A camera crane's dolly takes its 48 V supply and its control-desk cable at one place, beside an emergency stop button. Design the upright panel that holds these three.

It stands on the dolly's steel deck, which is 3 thick. All three fittings are standard 22 mm panel parts for 22.3 holes. Their nuts measure 27 across flats, the connectors' flanges are 28 across, and the stop button's head is 40 across. The two connectors face the column, and the stop faces outward where anyone can hit it. Allow for a 200 N blow on the button. Hands must be able to turn each plug without touching its neighbour. Fifteen a year, for indoor use.

Three holes in a flat plate are enough, so this is laser-cut 3 mm S235, welded to the deck along its lower edge and coated with the frame.

The holes sit 40 above the deck, which leaves 20 under the stop's head and room for a spanner on the nuts. The two connectors are 60 apart, so 32 stays free between their 28 flanges. The stop is 65 further along. With 30 from the outer holes to the ends and to the top, the panel comes to 185 × 70. The two upper corners are rounded to 12, as people brush past them.

A 200 N blow at 40 mm height bends the foot by 8 N m. If only 60 mm of the width carries it, the section modulus is 60 × 3² / 6 = 90 mm³ and the stress 89 MPa, so the plate needs no fold or rib.

The part in build123d (millimetres):

```python
"""Socket panel, drawn lying flat: y is the height above the deck, and z = 0 is the face toward the column."""

from build123d import *

UP = (0, 0, 1)
BASE = (Align.CENTER, Align.CENTER, Align.MIN)
SOCKET_HOLE, PANEL_T = 22.3, 3  # 22 mm panel parts, IEC 60947-5
BASE_SOCKETS = [(-30, 40), (30, 40)]
BASE_STOP = (95, 40)


def outline(*corners):
    """A face in XY through (x, y) or (x, y, corner radius)."""
    face = Face(Wire.make_polygon([(c[0], c[1], 0) for c in corners]))
    for x, y, radius in (c for c in corners if len(c) > 2 and c[2]):
        face = face.fillet_2d(radius, [face.vertices().sort_by_distance((x, y, 0))[0]])
    return face if face.normal_at().Z > 0 else -face


def holes(points, d, depth, way=UP, sink=0):
    """Holes that start at the points and run along way, countersunk to the diameter sink."""
    with Locations(*[Plane(Vector(p), z_dir=way).location for p in points]):
        Cylinder(d / 2, depth, align=BASE, mode=Mode.SUBTRACT)
        if sink:
            Cone(sink / 2, d / 2, (sink - d) / 2, align=BASE, mode=Mode.SUBTRACT)


with BuildPart() as panel:
    extrude(outline((-60, 0), (125, 0), (125, 70, 12), (-60, 70, 12)), PANEL_T)
    holes([*BASE_SOCKETS, BASE_STOP], SOCKET_HOLE, PANEL_T)

result = panel.part
```
